A burner is screwed by hand, with 0.4 N m, into the top of a lantern's kerosene tank, and this part gives it a thread and a tight seat. Heights run from the burner's seat: the burner has a flat flange 33 mm across and a 7/8-20 neck (22.23 mm, pitch 1.27 mm) that reaches 5.8 mm down, with the first 1 mm relieved, and an O-ring of 23 x 1.5 mm lies under the flange. The tank's top is 0.5 mm tinned sheet with a 28.1 mm hole and its upper face at 1.2 mm down; air trapped above this part's lower end can't escape during filling, so depth costs fuel room, and the tank may reach 90 °C and 0.2 bar. Yearly need: 20,000.

The thread is opened at every filling and the part is soldered to tinned sheet, so I choose free-cutting brass, turned from hollow bar in one set-up.

A rim 33 mm across and 1.2 mm thick lies on the tank's top, and a 28 mm body drops through the hole with 0.05 mm all round for solder. The O-ring sits in a recess 26 mm wide and 1.25 mm deep, which squeezes its 1.5 mm cord by 17%. The burner's flange meets the rim metal to metal, so the squeeze doesn't depend on how hard the driver turns.

The collar ends 6.5 mm down, just below the burner's neck, to lose little fuel room. The threads engage over 4.5 mm, about three and a half turns. The rim's upper edge has a 0.3 mm chamfer.

The model, in FreeCAD:

```python
"""Collar."""

import FreeCAD as App
import Part
from FreeCAD import Vector

FILLER_R = 14
COLLAR_D = 22.23
COLLAR_L = 6.5
COLLAR_R = 16.5
COLLAR_RIM = 1.2
EDGE = 0.3
SEAL_BORE, SEAL_CORD, GLAND = 23, 1.5, 1.25
GLAND_R = SEAL_BORE / 2 + SEAL_CORD

rim = Part.makeCylinder(COLLAR_R, COLLAR_RIM - EDGE, Vector(0, 0, -COLLAR_RIM))
rim_edge = Part.makeCone(COLLAR_R, COLLAR_R - EDGE, EDGE, Vector(0, 0, -EDGE))
neck = Part.makeCylinder(FILLER_R, COLLAR_L, Vector(0, 0, -COLLAR_L))
bore = Part.makeCylinder(COLLAR_D / 2, COLLAR_L, Vector(0, 0, -COLLAR_L))
gland = Part.makeCylinder(GLAND_R, GLAND, Vector(0, 0, -GLAND))

collar = rim.multiFuse([rim_edge, neck]).removeSplitter()
collar = collar.cut(bore.fuse(gland)).removeSplitter()

result = collar
Part.show(result)
```
